An operator's lever under the table's feed box works a crank near the roof, to choose feed, stop or rapid traverse. Design the upright shaft that joins them. Heights count from the box's underside.

The floor is 8 mm thick with a 10 mm bore, and oil stands on it. The roof's outside is at 144 mm, with an 8 mm bore. The crank, bore 8 mm, occupies 118.5 to 128.5 mm and has a 3 mm cross bore at its middle. The lever's hub hangs 0.2 mm under the floor. Its bore is 10 mm, 19 mm deep, with a 4 mm cross bore 8 mm below the floor, parallel to the crank's.

The crank is already inside when the shaft is pushed up from below. A hand may push 100 N at the knob, 84 mm from the axis. A detent spring presses the hub down with up to 60 N. Quantity: 200 a year.

A hand at the knob puts 100 × 0.084 = 8.4 N m into this shaft. The weakest place is the crank's pin hole, 3 mm through an 8 mm section: 8,400 / 68 = 124 MPa in shear, with bending from the crank's side push on top. I chose 42CrMo4, turned from bar, to keep a good margin there.

The shaft is 166 mm long. From the lever up to 118.5 mm it is 9.95 mm thick and twists less than 1 degree under that load. Above that it is 7.98 mm, so it slides up through the waiting crank and the roof. The crank sits on the shoulder between the two.

Just above the roof a groove takes a circlip, with 0.2 mm of play. It carries the weight and the detent's push, which would otherwise sink the shaft, crank and all.

In the floor's bore a groove 2 mm wide and 7.5 mm across holds an O-ring, because oil stands right above. The pin holes of hub and crank are 4 and 3 mm, drilled parallel.

The part in FreeCAD (millimetres):

```python
"""Clutch shaft. z = 0 is the box's underside and z points down, so heights above it are negative here."""

import FreeCAD as App
import Part
from FreeCAD import Vector

Y, Z = Vector(0, 1, 0), Vector(0, 0, 1)
RUN = 0.05
SLIP = 0.02
CIRCLIPS = {8: (7.6, 0.8), 12: (11.5, 1), 17: (16.2, 1), 20: (19, 1.2), 25: (23.9, 1.2), 40: (37.5, 1.75)}  # DIN 471 by shaft: groove, thickness
FEED_ZS = (-103, 41)
CLUTCH_CRANK_Z = 15.5
END_PLAY = 0.2
CRANK_T = 10
SEAL_GROOVE = (-6, -4)
LEVER_SHAFT = (10, CLUTCH_CRANK_Z + CRANK_T - FEED_ZS[0], 18, 3)


def oblong(us, vs):
    return [(us[0], vs[0]), (us[1], vs[0]), (us[1], vs[1]), (us[0], vs[1])]


def turned(profile):
    """An outline of (radius, z), revolved about z."""
    points = [Vector(r, 0, z) for r, z in profile]
    face = Part.Face(Part.makePolygon(points + points[:1]))
    return face.revolve(Vector(0, 0, 0), Z, 360)


def stepped(start, *steps, lead=0.5):
    """Diameters, each up to its z, with a chamfer at both ends."""
    ends = [start, *(z for _, z in steps)]
    points = [p for (d, z), low in zip(steps, ends) for p in ((d / 2, low), (d / 2, z))]
    (r0, z0), (r1, z1) = points[0], points[-1]
    points = [(r0 - lead, z0), (r0, z0 + lead), *points[1:-1], (r1, z1 - lead), (r1 - lead, z1)]
    return turned([(0, start), *points, (0, ends[-1])])


def cross_hole(d, z, across):
    return Part.makeCylinder(d / 2, across, Vector(0, -across / 2, z), Y)


def clip_groove(d, z):
    groove, thick = CIRCLIPS[d]
    return turned(oblong((groove / 2, d / 2 + 0.01), (z - 0.05, z + thick + 0.05)))


HUB_PIN_Z = 8
LEVER_CLIP = FEED_ZS[0] - FEED_ZS[1] - END_PLAY - CIRCLIPS[8][1]


def shift_shaft(d, inside, outside, pin, pilot, hub_pin, clip):
    """It carries an O-ring in the box's floor (z from -8 to 0), and is pinned to its crank and its hub."""
    shaft = stepped(-inside - pilot, (d - 2 - SLIP, CRANK_T - inside), (d - RUN, SEAL_GROOVE[0]), (d - 2.5, SEAL_GROOVE[1]), (d - RUN, outside))
    shaft = shaft.cut(cross_hole(pin, CRANK_T / 2 - inside, d))
    shaft = shaft.cut(cross_hole(hub_pin, HUB_PIN_Z, d + 2))
    return shaft.cut(clip_groove(d - 2, clip))


result = shift_shaft(*LEVER_SHAFT, pilot=19.5, hub_pin=4, clip=LEVER_CLIP)
Part.show(result)
```
